Three fuse holders slope out of the front of an oil-filled transformer tank, each through a steel nozzle 70 mm in outside diameter, and each nozzle needs a fixed ring at its mouth that the holder can be bolted down to. Level with the nozzle's end face, the ring receives three M8 × 25 bolts, evenly spaced on a 96 mm circle; they first pass a clamp ring 5 thick and a gap of 12, and they squeeze a gasket that lies on the nozzle's own end. The tank's 50 kPa test pressure pushes the holder out with 0.05 × π/4 × 68² = 182 N, the nozzles stand 150 apart, the bay is damp and warm, and the yearly need is 600.

Since the gasket seals on the nozzle itself, this ring only has to hold threads, and a flat blank cut from S235 plate is enough. It welds readily to the steel nozzle.

The bore is 70.2, so it slips over the 70 mm tube and can be set level with its end. The bolts have 25 − 5 − 12 = 8 mm left for the thread, one diameter. A thickness of 10 takes that in full, and the bolts' ends do not come out behind.

The outside diameter is 120. With the holes on a 96 mm circle, that leaves 8 mm of metal outside each thread and nearly 9 inside it. Neighbouring rings are then 30 apart. The three M8 holes are tapped right through, which is simpler than blind threads and harmless here, because they lie outside the oil.

CAD program (FreeCAD, mm):

```python
"""Nozzle flange."""

import FreeCAD as App
import Part
from FreeCAD import Vector
from math import cos, radians, sin

FLOAT = 0.2
NOZZLE_D = 70
NOZZLE_FLANGE = (120, 10)
NOZZLE_CIRCLE = 96
THROUGH = (-4000, 4000)
CENTRE = [(0, 0)]


def polar(radius, angle):
    return radius * cos(radians(angle)), radius * sin(radians(angle))


def rounds(d, span, at=CENTRE):
    return [Part.makeCylinder(d / 2, span[1] - span[0], Vector(x, y, span[0])) for x, y in at]


def holes(d, at=CENTRE, span=THROUGH):
    return rounds(d, span, at)


NOZZLE_BOLTS = [polar(NOZZLE_CIRCLE / 2, a) for a in (90, 210, 330)]

flange = rounds(NOZZLE_FLANGE[0], (-NOZZLE_FLANGE[1], 0))[0]
flange = flange.cut(holes(NOZZLE_D + FLOAT) + holes(8, NOZZLE_BOLTS))

result = flange
Part.show(result)
```
